- Two posts in a lock's thin case floor take the end load of a deadbolt. This part spreads their load over the floor.
- Datum: x from the forend's outer face, y from the case's lower edge, z from the room face. Floor: 1.9 thick, inside face at z 1.9.
- Posts at (45, 48) and (45, 70.5): 5 mm spigots pass through this part and the floor; 8.4 mm collars press on it from above.
- Each post is pushed along x with about 510 N at z 13.
- Limits at floor level: the floor is flat from x 2.9 to 75.1; a cover's leg stands at the forend, up to x 3.7; a sliding latch flange above y 82.1; a cam arm that sweeps 18.5 round (45, 23.5); a spring, up to y 44.45, that travels between x 10 and 43 (the centre of its round coil, 8.9 across, runs along y 40 as far as x 38.1).
- A lever swings above z 6.4.
- Dry, greased interior; 60,000 a year.

The posts try to tip, so the plate must be stiff and reach well past them. It is S235 sheet, 3.04 thick, stamped flat and zinc plated.

It spans x 4.5 to 74.5 and y 42.4 to 79.4, nearly the whole width of the case, so the tipping load reaches the floor over a wide area. Its top is at z 4.94, which leaves 1.5 under the lever.

The lower edge has a step. Near the posts it comes down to y 42.4, 0.4 clear of the cam arm. Toward the forend it stays at y 45.2, so that the travelling spring passes 0.75 below it. The slope between the two clears the coil by 0.4 at the end of its travel. Corners are rounded to 3 for the punch.

The two holes are 5.1, a close fit on the spigots. Nothing else is needed, because the collars clamp the plate. Stress at 1 kN is estimated at 150 MPa against 235, to be confirmed by test.

The part in CadQuery (millimetres):

```python
"""Bed plate. z 0 is its underside, which lies on the floor at z 1.9 of the lock; x and y are the lock's."""

import cadquery as cq

BACKSET = 45
POST_YS = (48, 70.5)
BOLT_Y = 40
SLIP = 0.1
POST_SPIGOT = 5
BED_T, BED_X, BED_Y = 3.04, (4.5, 74.5), (42.4, 79.4)  # clamped under the posts' collars, the bed plate spreads their load over the floor
PIVOT = (18, BOLT_Y)
RETURN_R = 4.1
POSTS = [(BACKSET, y) for y in POST_YS]

BED_STEP = PIVOT[1] + RETURN_R + 1.1  # the lever's spring passes below this edge
BED_OUTLINE = [(BED_X[0], BED_Y[1]), (BED_X[0], BED_STEP), (BACKSET - 5.3, BED_STEP), (BACKSET - 2.3, BED_Y[0]), (BED_X[1], BED_Y[0]), (BED_X[1], BED_Y[1])]
BED_CORNER_R = 3

result = (
    cq.Workplane("XY")
    .polyline(BED_OUTLINE)
    .close()
    .extrude(BED_T)
    .edges("|Z")
    .fillet(BED_CORNER_R)
    .faces(">Z")
    .workplane(origin=(0, 0, 0))
    .pushPoints(POSTS)
    .hole(POST_SPIGOT + SLIP)
)
```
